- Covers a glowing evaporation boat while its charge melts, then swings 90° aside to let the vapour up to a wafer.
- Datum: the horizontal shaft's axis, with distances from the chamber wall's outer face.
- The shaft is 12 mm across and ends at 78 mm. A flat lies 4 mm above its axis from 55 mm on, with M4 threads at 62 and 72 mm.
- The boat's hollow is centred at 120 mm, 36.5 mm below the axis. It is 30 mm long along the shaft and 8 mm wide, at up to 1500 °C.
- The boat's screw heads, at 85 and 155 mm, reach up to 28 mm below the axis.
- The vapour's path widens to a 72 mm circle, 143 mm above the axis.
- A liner's inner wall is at 52 mm.
- High vacuum; 20 a year.

A flat blade on the shaft would stand edge-on in the middle of the vapour when opened. So I crank it: the paddle lies 20 mm below the axis. Shut, its arm passes nearly 8 mm over the nearer of the boat's screw heads. Open, it stands upright 20 mm to the side, where the vapour's path is about 13 mm wide from the middle, so some 6 mm is left.

The paddle is 52 x 30 mm, well beyond the 30 x 8 mm hollow. A 12 mm arm joins it to a tab with two 4.5 mm holes. The crank drops at 81 mm, 2.5 mm beyond the shaft's end.

It is laser-cut from 1 mm 304 sheet and bent twice on the brake to a 1.5 mm inside radius.

The model, in build123d:

```python
"""Shutter blade."""

from build123d import *

CLEAR = {2: 2.4, 3: 3.4, 4: 4.5, 5: 5.5, 6: 6.6, 8: 9}
SIDE = 240
HALF = SIDE / 2
SHUTTER_FLAT = 4
SHUTTER_SCREWS = (-62, -72)
BLADE_T, BLADE_BEND_R, BLADE_ARM_W, BLADE_FROM, BLADE_CRANK, BLADE_DROP = 1, 1.5, 12, 56, 81, 20
PADDLE_L, PADDLE_W, PADDLE_BLEND = 52, 30, 3


def blade_outline(allowance=0):
    """The blade seen from above, along x from the wall; in the flat, the crank's allowance makes it longer."""
    with BuildSketch() as outline:
        with Locations((HALF + allowance, 0)):
            SlotOverall(PADDLE_L, PADDLE_W)
            RectangleRounded(HALF + allowance - BLADE_FROM, BLADE_ARM_W, BLADE_T, align=(Align.MAX, Align.CENTER))
        fillet(vertices().sort_by_distance((HALF + allowance - PADDLE_L / 2, 0))[:2], PADDLE_BLEND)
    return outline.sketch


tab, paddle = SHUTTER_FLAT + BLADE_T / 2, -BLADE_DROP
with BuildPart() as blade:
    with BuildLine(Plane.XZ) as crank:
        FilletPolyline((BLADE_FROM, tab), (BLADE_CRANK, tab), (BLADE_CRANK, paddle), (HALF + PADDLE_L, paddle), radius=BLADE_BEND_R + BLADE_T / 2)
    with BuildSketch(Plane.YZ.offset(BLADE_FROM)), Locations((0, tab)):
        Rectangle(2 * PADDLE_W, BLADE_T)
    sweep(path=crank.line)
    extrude(blade_outline(), 2 * BLADE_DROP, both=True, mode=Mode.INTERSECT)
    with Locations(*[(-z, 0) for z in SHUTTER_SCREWS]):
        Hole(CLEAR[4] / 2)

result = blade.part
```
